- Holds 10 L of crop spray under a drone's hub. Datum: hub axis; x toward the pump; z = 0 at the tank's top face.
- Hangs from M4 screws at x ±59 and ±83, y ±112.
- Legs, 18 mm, pass at x ±71, y ±140 at z = 0, leaning 23° outward going down.
- Battery tray on top: M4 at x ±66, y ±80.
- Pump on an upright face at x 158: M4, 60 x 28 mm apart, centred at y −36, z −63.
- Flow sensor below: M4 at x −30, y ±22.
- Welded filler ring: 72 mm pilot, 78 mm face, centred at x −242, z +16, leaning 15° outward.
- Welded outlet: 25 mm pilot, 40 mm flange, facing down at x 60, z −146.
- 13.25 kg of liquid and battery at 2.6 g; sun, chemicals.
- 200 a year.

A closed, odd-shaped vessel at 200 a year suits rotational moulding: one simple mould and no core. HDPE stands crop chemicals and welds to the filler ring and outlet. For the sun it must be a UV-stabilised grade.

The body is 256 mm wide, which just passes between the legs. Inside the 3 mm wall the main box is about 302 × 250 × 133 mm, or 10 L. A nose tapering toward the filler adds about 2 L, so there is air above a full load. The body's edges have 12 mm radii and the neck's lip 6 mm, which the powder can follow. Where the neck and the sump join the body, a sharp edge would leave the wall thin, so both joins are rounded to 5 mm outside and 8 mm inside, which keeps the wall at 3 mm. To give the neck's rounding flat ground all the way round, the nose runs out to x −296 and its top slopes 15°, square to the neck.

Screws can't hold in a 3 mm wall, so blind brass inserts are moulded in, each closed inside a boss. Only the 72 mm filler hole and the 25 mm outlet pierce the wall, and both are cut after moulding. Eight further inserts are spare.

The outlet sits in a shallow sump. The floor falls 3° toward the pump end, past the outlet, so about 23 mL stays there when the tank is level.

The model, in CadQuery:

```python
"""Tank. x and y are the brief's, but z = 0 is the ground under the standing drone; the tank's top face is at z = 281."""

from math import radians, tan
import cadquery as cq

LEG_X = 71
TANK_TOP, TANK_W, TANK_REAR, TANK_T, TANK_R = 281, 256, 158, 3, 12
TANK_LOW, TANK_FALL = 134, 3  # the floor at the rear wall, and its fall in degrees
TANK_SHOULDER, TANK_NOSE, NOSE_HALF, NOSE_LOW = -150, -296, 36, 222
NECK_AT, NECK_LEAN, NECK_D, NECK_L = (-247, 314), 15, 91.5, 60
NECK_FOOT = 50  # from the filler ring's lip down to the nose's top, which lies square to the neck
NECK_STEP = (90, 38)  # the neck is a little narrower down to here
FILLER_L = 18
LIP_R = 6
JOIN_R = 5  # where neck and sump join the body; a sharp edge would leave the wall thin
FILLER_HOLE = 72
OUTLET_X = 60
SUMP_Z = 135
SUMP_D = 46
SUMP_HOLE = 25
INSERT_D = 7
INSERT_L = 9
ANCHOR_D, ANCHOR_T = 10, 4  # the flange at its blind end, which the boss shuts in
BRACKET_Y = 112
BRACKET_PITCH = 24
TRAY_HOLES = (132, 160)
SPARE_TOP, SPARE_SIDE_X, SPARE_SIDE_Z = (36, 210), (121, 140), 156
PUMP_Y = -36
PUMP_FEET = (60, 28)
PUMP_FEET_Z = 218
SENSOR_AT = (-30, 0)
SENSOR_EARS = 44


def corners(width, height):
    return [(sx * width / 2, sy * height / 2) for sx in (1, -1) for sy in (1, -1)]


def figure(points, plane="XY", inset=0):
    """A closed figure through points; on XZ it is the half section of a round piece."""
    outline = cq.Workplane(plane).polyline(points).close()
    return outline.offset2D(-inset, "intersection") if inset else outline


def turned(*points):
    """A round piece about z from its half section, as (diameter, z)."""
    return figure([(d / 2, z) for d, z in points], "XZ").revolve(360, (0, 0, 0), (0, 1, 0))


def at(x, y, z):
    return cq.Location((x, y, z))


def turn(axis, angle):
    return cq.Location((0, 0, 0), axis, angle)


X_AXIS, Y_AXIS = (1, 0, 0), (0, 1, 0)
NECK = at(NECK_AT[0], 0, NECK_AT[1]) * turn(Y_AXIS, -NECK_LEAN)  # z = 0 is the filler ring's lip


def floor_z(x):
    return TANK_LOW + (TANK_REAR - x) * tan(radians(TANK_FALL))


SENSOR = at(*SENSOR_AT, floor_z(SENSOR_AT[0])) * turn(Y_AXIS, TANK_FALL) * turn(X_AXIS, 180)  # z points down, out of the floor
BRACKET_SCREWS = [at(x + s * BRACKET_PITCH / 2, y, TANK_TOP) for x, y in corners(2 * LEG_X, 2 * BRACKET_Y) for s in (1, -1)]
TRAY_SCREWS = [at(x, y, TANK_TOP) for x, y in corners(*TRAY_HOLES)]
PUMP_SCREWS = [at(TANK_REAR, PUMP_Y + y, PUMP_FEET_Z + z) * turn(Y_AXIS, 90) for y, z in corners(*PUMP_FEET)]
SENSOR_SCREWS = [SENSOR * at(0, s * SENSOR_EARS / 2, 0) for s in (1, -1)]
SPARE_INSERTS = [at(x, y, TANK_TOP) for x, y in corners(*SPARE_TOP)] + [at(x, s * TANK_W / 2, SPARE_SIDE_Z) * turn(X_AXIS, -s * 90) for x in SPARE_SIDE_X for s in (1, -1)]
INSERTS = BRACKET_SCREWS + TRAY_SCREWS + PUMP_SCREWS + SENSOR_SCREWS + SPARE_INSERTS  # z points out of the tank


def filler_neck(inset):
    narrow, step = NECK_STEP
    neck = turned((0, inset - NECK_L), (NECK_D - 2 * inset, inset - NECK_L), (NECK_D - 2 * inset, -step - 2), (narrow - 2 * inset, -step), (narrow - 2 * inset, -FILLER_L - inset), (0, -FILLER_L - inset))
    return neck.edges(">Z").fillet(LIP_R - inset)


def tank_body(inset=0):
    """The tank as a solid, inset from its outside."""
    plan = [(TANK_REAR, TANK_W / 2), (TANK_SHOULDER, TANK_W / 2), (TANK_NOSE, NOSE_HALF)]
    side = [(TANK_REAR + 20, floor_z(TANK_REAR + 20)), (TANK_REAR + 20, TANK_TOP), (TANK_NOSE - 20, TANK_TOP), (TANK_NOSE - 20, NOSE_LOW), (TANK_SHOULDER + 25, floor_z(TANK_SHOULDER + 25))]
    top_view = figure(plan + [(x, -y) for x, y in plan[::-1]], "XY", inset)
    side_view = figure(side, "XZ", inset)
    above_nose = cq.Workplane(cq.Plane(NECK * at(0, 0, -NECK_FOOT - inset))).box(TANK_W, TANK_W, TANK_W, centered=(True, True, False))
    body = (
        top_view.extrude(TANK_TOP + 1)
        .intersect(side_view.extrude(TANK_W, both=True))
        .cut(above_nose)  # slopes the nose's top
        .edges()
        .fillet(TANK_R - inset)
    )
    sump_d, sump_z = SUMP_D - inset / 2, SUMP_Z + inset
    sump = turned((0, sump_z), (sump_d, sump_z), (sump_d + 40, sump_z + 10), (0, sump_z + 10))
    body = body.union(filler_neck(inset).val().moved(NECK)).union(sump.translate((OUTLET_X, 0, 0)))
    # A place at each join finds its edge
    joins = [NECK * at(0, NECK_D / 2 - inset, -NECK_FOOT - inset), at(OUTLET_X, SUMP_D / 2 + 8, floor_z(OUTLET_X) + inset)]
    places = [cq.Vertex.makeVertex(*join.toTuple()[0]) for join in joins]
    edges = [min(body.edges().vals(), key=lambda e: e.distance(place)) for place in places]
    return body.newObject(edges).fillet(JOIN_R + inset)


def insert_room():
    """An insert's outside; its mouth is at z = 0."""
    return turned((0, 0), (INSERT_D, 0), (INSERT_D, ANCHOR_T - INSERT_L), (ANCHOR_D, ANCHOR_T - INSERT_L), (ANCHOR_D, -INSERT_L), (0, -INSERT_L))


def tank_moulding():
    """The shut tank as it leaves the mould, with a blind boss round each insert."""
    boss = (
        cq.Workplane("XY", origin=(0, 0, -TANK_T / 2))
        .circle(ANCHOR_D / 2 + TANK_T)
        .extrude(-INSERT_L - TANK_T / 2)
        .edges("<Z")
        .fillet(TANK_T)
        .val()
    )
    room = insert_room().val()
    shell = tank_body().cut(tank_body(TANK_T)).val()
    tank = shell.fuse(*[boss.moved(place) for place in INSERTS]).clean()
    tank = tank.cut(*[room.moved(place) for place in INSERTS]).clean()
    return cq.Workplane(obj=tank)


filler_hole = cq.Workplane(cq.Plane(NECK * at(0, 0, -FILLER_L))).circle(FILLER_HOLE / 2).extrude(2 * TANK_T, both=True)
sump_hole = cq.Workplane("XY", origin=(OUTLET_X, 0, SUMP_Z)).circle(SUMP_HOLE / 2).extrude(2 * TANK_T, both=True)

result = tank_moulding().cut(filler_hole).cut(sump_hole)
```
